A drone camera looks out through a glass window, and this ring holds the window in the face of the camera's housing. The housing has a round recess, Ø13.8 and 1.8 mm deep, with a Ø12.4 hole in its floor; taking that floor as datum, the lens, Ø5, has its edge 1 mm behind it and needs a clear view of 50° to every side of its axis, and the window is a disc of Ø11.5 × 0.7 mm. It works outdoors in sunlight, must not throw reflections into the picture, and is needed 4,000 times a year.

A ring this small with a thin lip is quickly turned in one chucking, and 6061-T6 keeps the lip stiff. Matt black paint stops reflections.

The outside is Ø13.6, for bonding into the recess, and the ring is 1.8 mm long, so it ends flush with the face. The window goes in from behind, into a seat of Ø11.7 × 0.7 mm. A lip with a Ø10.4 bore holds it, so the glass can't fall out forwards. It must be bonded in, because the Ø12.4 hole behind is wider than the glass and would let it drop onto the lens.

In front of the lip the bore opens as a cone to Ø11.8, then steps to Ø12.6 for the last 0.25 mm. A ray that leaves the lens's edge at 50° is 4.9 mm from the axis at the lip's front and 5.8 mm at the face. The ring is open to 5.2 and 6.3 mm there, so it stays out of the picture.

The model, in build123d:

```python
"""Lens bezel."""

from build123d import *

LEAD_IN = 0.3
SEAT_PLAY = 0.2  # across the bonded window
BEZEL_D, BEZEL_L, BEZEL_MOUTH_D, BEZEL_BORE, WINDOW_D, WINDOW_T = 13.6, 1.8, 11.8, 10.4, 11.5, 0.7
BEZEL_STEP_D, BEZEL_STEP = 12.6, 0.25


def turn(profile, plane=Plane.XY, mode=Mode.ADD, at=((0, 0),)):
    """Revolves (radius, z) corners about the plane's normal, through each point of at."""
    for x, y in at:
        origin = plane.from_local_coords((x, y, 0))
        with BuildSketch(Plane(origin, x_dir=plane.x_dir, z_dir=-plane.y_dir)) as section:
            with BuildLine():
                Polyline(*profile, close=True)
            make_face()
        revolve(section.sketch, Axis(origin, plane.z_dir), mode=mode)


EDGE = 0.2
BEZEL_MOUTH = [(BEZEL_STEP_D / 2, BEZEL_L), (BEZEL_STEP_D / 2, BEZEL_L - BEZEL_STEP), (BEZEL_MOUTH_D / 2, BEZEL_L - BEZEL_STEP),
               (BEZEL_BORE / 2, WINDOW_T + LEAD_IN), (BEZEL_BORE / 2, WINDOW_T)]
BEZEL_OUTSIDE = [(BEZEL_D / 2 - EDGE, BEZEL_L), (BEZEL_D / 2, BEZEL_L - EDGE), (BEZEL_D / 2, 0)]
WINDOW_SEAT_D = WINDOW_D + SEAT_PLAY

with BuildPart() as bezel:
    turn([*reversed(BEZEL_OUTSIDE), *BEZEL_MOUTH, (WINDOW_SEAT_D / 2, WINDOW_T), (WINDOW_SEAT_D / 2, 0)])

result = bezel.part
```
